The rear axle of an indoor robot rocks 5° each way about a lengthways pivot so that all wheels stay on the floor; this part carries its two motors. Take the pivot's axis as datum. A round aluminium boss, 21.3 mm in diameter and 54 mm long, is to be welded in on that axis, between brackets 56.2 mm apart. The motors are 36 mm in diameter, lie crosswise 4 mm below the pivot and reach from 21.5 to 132 mm out on each side. Their mounts straddle the part, 44.6 mm apart inside, with M4 screws 119 mm out, 10 mm above and below the motor's axis, and 81 mm out, 10 mm above it. A deck lies 32 mm above the pivot; rubber pads under it, centred 114 mm out, slope at 5° and stop the swing 17 mm above the pivot, measured square to the axle. Each wheel pushes up with 243 N, 181.5 mm out. Make 1,000 a year.

Two motors in line and a pivot between them suit a channel, open at both ends so that the motors slide in. I fold it from 2 mm 5052-H32, which welds well. It is 44 mm wide outside, which leaves 40 mm for the 36 mm motors, and 256 mm long. Its flat back meets the rubber pads at the end of the swing.

The walls are 41 mm deep at the ends, where the mounts' screws need height, and 28 mm at the waist. At that depth the 21.5 mm pivot hole would leave 0.25 mm of metal below it, so the middle drops to 37 mm and leaves 9.25 mm.

At the waist, 50 mm out, the moment is 243 N × 131.5 mm = 32 N m. On a section of 15,200 mm⁴ that gives about 41 MPa at the free edge. At the hole, without counting the boss, it is about 46 MPa. The weld softens the sheet there, so hard jolts remain to be tested.

Each wall has six 5.4 mm holes for clinch nuts.

The part in CadQuery (millimetres):

```python
"""Swing beam. z = 0 is the outside of its back, y runs along the axle, and the pivot's axis lies along x at z = -17. The constants give heights above the floor."""

import cadquery as cq

WHEEL_D = 152
AXLE_Z = WHEEL_D / 2
SHEET = 2
M4_PRESS = 5.4
CARRIER_W, CARRIER_L = 44, 256
CARRIER_LOW, CARRIER_WAIST = 56, 69  # the walls' lower edge at the ends and at the waist
CARRIER_RISE = (76, 102)
BEAM_TOP, BELLY_Z, BELLY_RISE = 97, 60, (20, 50)  # deeper in the middle, under the pivot's weld
EAR_SCREWS = [(119, -10), (119, 10), (81, 10)]
PIVOT_Z = 80
PIVOT_HOLE = 21.5


def both_sides(points):
    """An outline that is symmetric about its x = 0."""
    return [*points, *((-x, y) for x, y in reversed(points))]


end = CARRIER_L / 2
edge = [
    (end, BEAM_TOP),
    (end, CARRIER_LOW),
    (CARRIER_RISE[1], CARRIER_LOW),
    (CARRIER_RISE[0], CARRIER_WAIST),
    (BELLY_RISE[1], CARRIER_WAIST),
    (BELLY_RISE[0], BELLY_Z),
]

# side outline, with rounded lower corners and the outside of the bends
channel = (
    cq.Workplane("YZ", origin=(0, 0, -BEAM_TOP))
    .polyline(both_sides(edge))
    .close()
    .extrude(CARRIER_W / 2, both=True)
    .edges("|X and (not >Z)")
    .fillet(2)
    .edges("|Y and >Z")
    .fillet(2 * SHEET)
)

# the space between the walls, with the inside of the bends
inside = (
    cq.Workplane("XY", origin=(0, 0, -SHEET - BEAM_TOP))
    .box(CARRIER_W - 2 * SHEET, CARRIER_L + 2, BEAM_TOP, centered=(True, True, False))
    .edges("|Y and >Z")
    .fillet(SHEET)
)

# ear screws and pivot, through both walls
holes = (
    cq.Workplane("YZ", origin=(0, 0, -BEAM_TOP))
    .pushPoints(both_sides([(y, AXLE_Z + z) for y, z in EAR_SCREWS]))
    .circle(M4_PRESS / 2)
    .extrude(CARRIER_W, both=True)
)
pivot = (
    cq.Workplane("YZ", origin=(0, 0, -BEAM_TOP))
    .center(0, PIVOT_Z)
    .circle(PIVOT_HOLE / 2)
    .extrude(CARRIER_W, both=True)
)

result = channel.cut(inside).cut(holes).cut(pivot)
```
